Inside the wrist of a heavy robot, one drive runs through another. This is the outer shaft: it takes up to 50 Nm at about 3,000 rpm from a spur gear to a bevel gear, while a separate 20 mm shaft turns inside it.

All positions are along the axis from the bevel gears' common apex. On the outside, everything has a 35 mm bore: bevel gear from 54 to 74 mm, ball bearings at 74 to 88 and 100 to 114, spur gear at 244 to 260, last bearing at 261.5 to 270.5. Both gears have keyways for 6 mm keys. Between 149 and 240 mm the shaft passes through a 37 mm hole that turns at another speed. The inner shaft runs in two needle bearings, 26 mm outside and 12 mm long, one near each end. Thrust washers bear on the ends, at 51 and 271 mm. It runs in oil, and we need 400 a year.

Every outside part has the same bore, so the shaft can be one plain 35 mm diameter, 220 mm long, ground all along. That leaves 1 mm all round in the 37 mm hole. Shoulders would need a thicker tube and more turning, so four circlip grooves locate the parts, at 52.5, 114, 242.5 and 260 mm.

Inside, each end is bored to 25.98 mm, 12.5 mm deep, as a press seat for a needle bearing. The middle is 22 mm, 1 mm clear of the inner shaft, and its steps stop the bearings going too deep.

Torsion is small: 50,000 / 7,100 = 7 MPa in the plain tube. The thin place is the front keyseat. It is 3.5 mm deep and runs over part of the needle seat, with about 1 mm of steel left below it. The rear keyseat's rounded end does the same, but only for 0.5 mm. I therefore use tempered 42CrMo4 tube and keep the keys to 14 mm. Press the front needle bearing in with care, and check that it stays round.

The model, in CadQuery:

```python
"""Tube shaft."""

import cadquery as cq

LEAD_IN = 0.5
CLIP_PLAY = 0.05
KEY_WIDTH, KEY_HEIGHT, KEY_SEAT = 6, 6, 3.5  # DIN 6885: width, height, depth in shaft; hollow shafts take the 6 mm key
CLIP_GROOVE, CLIP_THICK = 33, 1.5  # DIN 471: groove, thickness
NEEDLE_D = 26
NEEDLE_LENGTH = 12
PRESS = 0.02
NEEDLE_SEAT = NEEDLE_D - PRESS
TUBE_START = 51
TUBE_END = 271
TUBE_D = 35
TUBE_BORE = 22

clips = (52.5, 114, 242.5, 260)
keys = ((65, 14), (252, 14))  # (middle, length)

# A 35 mm tube with a needle bearing seat in each end, and a lead-in at each edge.
seat = NEEDLE_LENGTH + 0.5
result = (
    cq.Workplane("XY", origin=(0, 0, TUBE_START))
    .circle(TUBE_D / 2)
    .circle(TUBE_BORE / 2)
    .extrude(TUBE_END - TUBE_START)
    .faces(">Z").workplane(origin=(0, 0, TUBE_END)).hole(NEEDLE_SEAT, seat)
    .faces("<Z").workplane(origin=(0, 0, TUBE_START)).hole(NEEDLE_SEAT, seat)
    .faces("<Z or >Z").edges().chamfer(LEAD_IN)
)

for z in clips:
    groove = (
        cq.Workplane("XY", origin=(0, 0, z - CLIP_PLAY))
        .circle((TUBE_D + 1) / 2)
        .circle(CLIP_GROOVE / 2)
        .extrude(CLIP_THICK + 2 * CLIP_PLAY)
    )
    result = result.cut(groove)

# Each key sits on the +x side of the shaft.
for middle, length in keys:
    key = (
        cq.Workplane("YZ", origin=(TUBE_D / 2 - KEY_SEAT, 0, middle))
        .slot2D(length, KEY_WIDTH, 90)
        .extrude(KEY_HEIGHT)
    )
    result = result.cut(key)
```
